The shaft carries one wheel of a small robot and takes its drive from the last gear of a gearbox. Positions run outward from the inner face of its main bush.

- Main bush: 6 mm bore, from 0 to 4.
- Last gear: 6 mm bore, from −3 to −0.6, fixed to the shaft. Another gear turns just inside −3.1.
- A fixed 1.5 mm pin on the axis reaches from inside to +0.9 and steadies the inner end through a bronze bush, 3.03 mm outside and 3 mm long.
- The gearbox nose ends at 5.
- Wheel hub: socket from 5.5 to 9, round 6.07 mm with two flats 4.92 mm apart. Its web bears on the shaft's end at 9. An M3 screw through it reaches 3.2 mm into the shaft.
- Loads: 0.13 N m with the wheel blocked; 2 N sideways at 10.5; pupils also pull on the wheel.
- 20,000 a year.

Everything here is round except the drive to the hub, so the shaft is turned from free-cutting steel bar and two flats are milled at the end. It is 12 mm long.

The gear's seat is knurled to 6.05 mm for a press fit in the 6 mm bore. It ends at a 7.5 mm shoulder, 0.5 mm thick. The shoulder sets the gear's place, and when someone pulls the wheel it runs against the bush instead of loading the gears. It has 0.1 mm of play there.

The journal is 5.95 mm. The flats are 4.8 mm apart and 3.9 mm long, a little longer than the hub's socket, so the hub seats on the shaft's end.

Both ends are bored: 3 mm for the pin's bush, and M3 with 4.5 mm of full thread for a screw that needs 3.2. The two drill points leave about 0.4 mm of solid steel between them.

Behind the bush's seat a 2.9 mm drill goes 3.8 mm deep (`SEAT_DRILL_L`), and its point clears the pin's chamfered end by about 0.4 mm. The shaft has about 0.15 mm of play inward, counting that of the gear next to it. At 3.5 mm deep the clearance would be only about 0.1 mm, and a push on the wheel could run the shaft onto the pin.

The part in FreeCAD (millimetres):

```python
"""Output shaft. A knurled seat and a shoulder for the gear at z = 0, and flats for the hub at the far end, which is tapped M3.

z = 0 is the gear's inner face, at -3 in the brief; z runs outward."""

import FreeCAD as App
import Part
from FreeCAD import Vector
from math import radians, tan

M3 = 3
GEAR_X = 30.5
GEAR_STEP = 2.5
END_PLAY = 0.1
OUTPUT_FACE = GEAR_STEP - END_PLAY
SHAFT_D, SHAFT_FLATS, SHAFT_END_X, SHAFT_CHAMFER = 5.95, 4.8, 50, 0.3
GEAR_SEAT_D = 6.05
SHOULDER_D, SHOULDER_T = 7.5, 0.5  # stops the gear, and a pull on the wheel ends with it on the bush
SHAFT_X = GEAR_X + 3 * GEAR_STEP
SHAFT_L = SHAFT_END_X - SHAFT_X
SHAFT_FLAT_L, SHAFT_TAP_L, SHAFT_DRILL_L, TAP_DRILL = 3.9, 4.5, 6.2, 2.5
PIN_BUSH_L = 3
PIN_BUSH_SEAT = 3
SEAT_DRILL = 2.9
SEAT_DRILL_L = 3.8  # its point stays clear of the fixed pin when the wheel is pushed in

point, shoulder = 1 / tan(radians(59)), OUTPUT_FACE + SHOULDER_T
profile = [
    (PIN_BUSH_SEAT / 2, 0),
    (GEAR_SEAT_D / 2 - SHAFT_CHAMFER, 0),
    (GEAR_SEAT_D / 2, SHAFT_CHAMFER),
    (GEAR_SEAT_D / 2, OUTPUT_FACE),
    (SHOULDER_D / 2, OUTPUT_FACE),
    (SHOULDER_D / 2, shoulder),
    (SHAFT_D / 2, shoulder),
    (SHAFT_D / 2, SHAFT_L - SHAFT_CHAMFER),
    (SHAFT_D / 2 - SHAFT_CHAMFER, SHAFT_L),
    (M3 / 2, SHAFT_L),
    (M3 / 2, SHAFT_L - SHAFT_TAP_L),
    (TAP_DRILL / 2, SHAFT_L - SHAFT_TAP_L),
    (TAP_DRILL / 2, SHAFT_L - SHAFT_DRILL_L),
    (0, SHAFT_L - SHAFT_DRILL_L - point * TAP_DRILL / 2),
    (0, SEAT_DRILL_L + point * SEAT_DRILL / 2),
    (SEAT_DRILL / 2, SEAT_DRILL_L),
    (SEAT_DRILL / 2, PIN_BUSH_L),
    (PIN_BUSH_SEAT / 2, PIN_BUSH_L),
]
points = [Vector(x, 0, z) for x, z in profile]
face = Part.Face(Part.makePolygon(points + points[:1]))
shaft = face.revolve(Vector(0, 0, 0), Vector(0, 0, 1), 360)

for y in (-SHAFT_FLATS / 2 - SHAFT_D, SHAFT_FLATS / 2):
    shaft = shaft.cut(Part.makeBox(SHAFT_D, SHAFT_D, SHAFT_FLAT_L, Vector(-SHAFT_D / 2, y, SHAFT_L - SHAFT_FLAT_L)))

result = shaft
Part.show(result)
```
